The upright steel mast of a serving robot needs a foot that joins it to the base. Positions (x, y) are in mm from the mast's middle, y toward the rear.

- Above: four square steel tubes, 25 wide with 1.5 walls, at (±55, ±32.5).
- Below: a 5 mm deck, 224 wide, with M8 threads under it at (±92, ±45).
- Two 6 mm pins stand up from the deck at (±92, 0). They must set the mast's position every time it is refitted.
- The deck has a 72 x 74 opening in the middle for the harness; keep it free.
- A cover passes 17 above the deck, over foot and screw heads.
- In an emergency stop with a full tray, the mast pulls forward with 170 N m.

Quantity: 60 a year.

The tubes are steel, so a mild steel plate welds straight onto them. The forward pull lifts the rear screws with 170 N m / 0.09 m / 2 = 944 N each. Their axes lie 24.5 mm outside the tubes' faces, so the plate bends with 23 N m. Over some 50 mm of width a 6 mm plate sees about 77 MPa. With 8 mm M8 heads the height comes to 14, under the 17 allowed.

The outline is 215 x 120 with 10 mm corners, inside the deck's width. The middle has the same 72 x 74 opening as the deck, which leaves 6.5 mm of plate between its edge and each tube for the weld.

The screw holes are 9 mm and leave the locating to the pins. The pin holes are 6.3, an easy drop-on fit, and are drilled in a jig after welding, because the heat would move them.

The model, in OpenSCAD:

```openscad
// Mast foot.

$fn = 96;

CLEAR_8 = 9;  // clearance hole, ISO 273
CABLE_WAY = [72, 74];
FOOT = [215, 120];
FOOT_BOLT = [92, 45];
DOWEL_D = 6;
PLATE_T = 6;
BOTH = [1, -1];

function four(x, y) = [for (i = BOTH, j = BOTH) [i * x, j * y]];

DOWELS = [for (side = BOTH) [side * FOOT_BOLT[0], 0]];

module rounded_rectangle(size, corner) {
    offset(r = corner)
        square([size[0] - 2 * corner, size[1] - 2 * corner], center = true);
}

module holes(d, places) {
    for (p = places)
        translate(p) circle(d = d);
}

linear_extrude(height = PLATE_T)
    difference() {
        rounded_rectangle(FOOT, 10);
        holes(CLEAR_8, four(FOOT_BOLT[0], FOOT_BOLT[1]));
        holes(DOWEL_D + 0.3, DOWELS);
        rounded_rectangle(CABLE_WAY, 8);
    }
```
